- Spreads the pull of six screws over the boss of a thin flexing gear cup, from inside the cup.
- Datum: the cup's inner floor. The boss is 23 mm across; beyond it the floor is a 0.35 to 0.2 mm wall that flexes twice per input turn and must stay free.
- A 10.995 mm pilot stands 1.6 mm out of the floor at the centre.
- Screws: M4 cap screws 10 mm long on a 17 mm circle, every 60° from 0°, heads 7 mm across, about 5.6 kN each. They pass a 2.4 mm boss and need at least 5 mm of thread behind it.
- Two 3 mm dowels end flush with the floor on an 18 mm circle, at 30° and 210°, and must not work out.
- It runs in grease. 1,500 a year.

On a 17 mm circle the 7 mm heads reach 12 mm from the centre, past the 11.5 mm edge of the boss. Set directly on the floor they would press on the thin wall. The plate holds them 2 mm away from it.

It is turned from C45 bar, 23 mm across and no wider than the boss. The edge toward the cup is rounded by 0.8 mm, so contact stops at 21.4 mm and no sharp corner touches the flexing wall.

At 2 mm thick it leaves 10 - 2 - 2.4 = 5.6 mm of screw for the thread. The 11.1 mm bore slips over the pilot, and six 4.3 mm holes pass the screws. There are no holes over the dowels, so the plate shuts them in.

The part in build123d (millimetres):

```python
"""Clamp plate. The screw heads bear on the face at z = 0; the face at z = 2 lies on the cup's inner floor."""

from build123d import *

LEAD = 0.3
CLEAR = {3: 3.4, 4: 4.3}
BOSS_D = 23
CUP_PCD = 17
CUP_SCREW = 4
CUP_SCREWS = (6, 0)
PLATE_T, PLATE_EDGE, PLATE_BORE = 2, 0.8, 11.1


def half_section(*corners):
    """Outline of a turned piece from corners (diameter, height), or (diameter, height, chamfer or fillet, size)."""
    with BuildSketch(Plane.XZ) as section:
        Polygon(*[(d / 2, z) for d, z, *_ in corners], align=None)
        for d, z, *edge in corners:
            if edge:
                edge[0](section.vertices().sort_by_distance((d / 2, z, 0))[0], edge[1])
    return section.sketch


def angles(pattern):
    count, first = pattern
    return [first + 360 * k / count for k in range(count)]


def on_circle(pcd, pattern, z, up=True):
    """Places on a bolt circle, in a face that looks up or down."""
    return [Rot(0, 0, a) * Pos(pcd / 2, 0, z) * Rot(0 if up else 180, 0, 0) for a in angles(pattern)]


# No wider than the boss and rounded toward the cup, so that the diaphragm flexes freely
with BuildPart() as plate:
    revolve(half_section((PLATE_BORE, 0), (BOSS_D, 0), (BOSS_D, PLATE_T, fillet, PLATE_EDGE), (PLATE_BORE, PLATE_T, chamfer, LEAD)), Axis.Z)
    with Locations(on_circle(CUP_PCD, CUP_SCREWS, PLATE_T)):
        Hole(CLEAR[CUP_SCREW] / 2)

result = plate.part
```
